The stem of an air valve leaves through a neck, and an O-ring seals it there. Design the piece that keeps the O-ring in and steadies the stem. Distances are along the stem from the ball's centre.

- The stem is 11.92 mm across and turns 90 degrees.
- The neck is brass, 23 mm across, and ends at 44 mm. It is bored 16 mm from 30 to 34.5, and has an M18 x 1 thread over its last 8 mm.
- The O-ring, 12 x 2.5 mm, lies against the floor at 30 and needs 3.0 to 3.4 mm of length.
- The hand lever turns above, with its underside at 49.
- A stop lug stands beside the neck, 12 mm from the stem's axis.

At 1.0 MPa the ring pushes outward with 90 N; the lever can push the stem sideways with 1.4 kN. It must not work loose. 4,000 a year.

One screwed bush does both jobs. Its 20 mm flange tightens down on the neck's end, so the nose always stops at 33.2 mm and gives the O-ring 3.2 mm, with nothing to adjust. Thread locker then holds it. The nose is 15.8 mm across, close enough in the 16 mm bore to keep the rubber from squeezing past.

The 12 mm bore runs the full 15.4 mm and is the stem's outer bearing against the lever's side load; 1.4 kN spread over it averages about 8 MPa, with several times that at the outer end, as the lever pushes beyond the bore. About 4 mm of full M18 thread is ample for 90 N, and the seated flange resists tipping.

The hexagon is only 16 mm over flats, so a slim socket passes the lug. It ends at 48.6 mm, 0.4 mm under the lever.

I turn it from brass C360 bar, which cuts cleanly, runs well against the stem and doesn't rust; the hexagon is milled.

The model, in FreeCAD:

```python
"""Gland. Tightened down on the neck: its nose closes the O-ring's groove, and its bore is the stem's bearing."""

import math

import FreeCAD as App
import Part
from FreeCAD import Vector

FINE_RELIEF = 1.6
FINE_DEPTH = 0.75
STEM_BORE = 12
RING_Z = 33.2
GLAND_Z = 37.5
BOX_D = 16
RING_PLAY = 0.2
NECK_Z = 44
GLAND_THREAD = 18
FLANGE_D, FLANGE_TOP, GLAND_HEX, GLAND_TOP = 20, 45, 16, 48.6  # a slim socket for the hexagon passes the stop lug


def half_section(*points):
    """The sketch of a round piece, from (diameter, height) points."""
    corners = [Vector(d / 2, 0, z) for d, z in points]
    return Part.Face(Part.makePolygon(corners + corners[:1]))


groove, root, nose = NECK_Z - FINE_RELIEF, GLAND_THREAD - 2 * FINE_DEPTH, BOX_D - RING_PLAY
hex_radius = GLAND_HEX / 2 / math.cos(math.pi / 6)
hex_corners = [
    Vector(hex_radius * math.cos(i * math.pi / 3), hex_radius * math.sin(i * math.pi / 3), FLANGE_TOP)
    for i in range(6)
]
hexagon = Part.Face(Part.makePolygon(hex_corners + hex_corners[:1])).extrude(Vector(0, 0, GLAND_TOP - FLANGE_TOP))
body = half_section(
    (0, RING_Z), (nose, RING_Z), (nose, GLAND_Z - (root - nose) / 2), (GLAND_THREAD, GLAND_Z + FINE_DEPTH),
    (GLAND_THREAD, groove), (root, groove), (root, NECK_Z), (FLANGE_D, NECK_Z), (FLANGE_D, FLANGE_TOP), (0, FLANGE_TOP),
).revolve(Vector(0, 0, 0), Vector(0, 0, 1), 360)
bore = Part.makeCylinder(STEM_BORE / 2, GLAND_TOP - RING_Z, Vector(0, 0, RING_Z))
result = body.fuse(hexagon).cut(bore).removeSplitter()
Part.show(result)
```
